- Lid for a window through which a greenhouse machine's reel chains are oiled.
- Window: upright slot with round ends, 70 mm high and 30 mm wide, in a flat vertical steel guard.
- Datum: the window's centre. M6 threads lie on the upright centre line, 52.5 mm above and below it.
- The nearer chain's outer face runs 18 mm behind the guard. Its sprocket's hub, 45 mm across, lies partly behind the window and turns only 4.6 mm behind the guard. Nothing may reach in as far as either.
- It must keep out fingers and most wash water, and come off with one hand tool.
- The outside of the guard is free all round.
- 40 a year.

A flat plate over the slot does all that is asked and puts nothing near the chains. It is cut by laser from 1.5 mm DC01 and powder coated, with no folds.

Its shape repeats the window's: a round-ended slot 125 mm high and 44 mm wide. That laps the window by 7 mm at each side and runs past both screws, leaving about 7 mm of metal beyond each hole. Two 6.6 mm holes, 105 mm apart, give the M6 screws room.

A hinged or sliding lid would open faster, but it needs more parts for a job done only at service. There is no gasket: the window is upright and the lap sheds running water.

CAD program (CadQuery, mm):

```python
"""Oiling cap."""

import cadquery as cq

SKIN = 1.5
CLEAR = {3: 3.4, 4: 4.5, 5: 5.5, 6: 6.6, 8: 9, 10: 11, 12: 13.5, 16: 17.5}
OILING_SCREWS = 105
OILING_CAP = (125, 44)


def pair(spacing, upright=False, centre=(0, 0)):
    return [(centre[0] + (0 if upright else s), centre[1] + (s if upright else 0)) for s in (-spacing / 2, spacing / 2)]


def make_oiling_cap():
    """Over the window through which the reel's chains are oiled."""
    return (
        cq.Workplane("XY")
        .slot2D(*OILING_CAP, 90)
        .extrude(SKIN)
        .pushPoints(pair(OILING_SCREWS, True))
        .circle(CLEAR[6] / 2)
        .cutThruAll()
    )


result = make_oiling_cap()
```
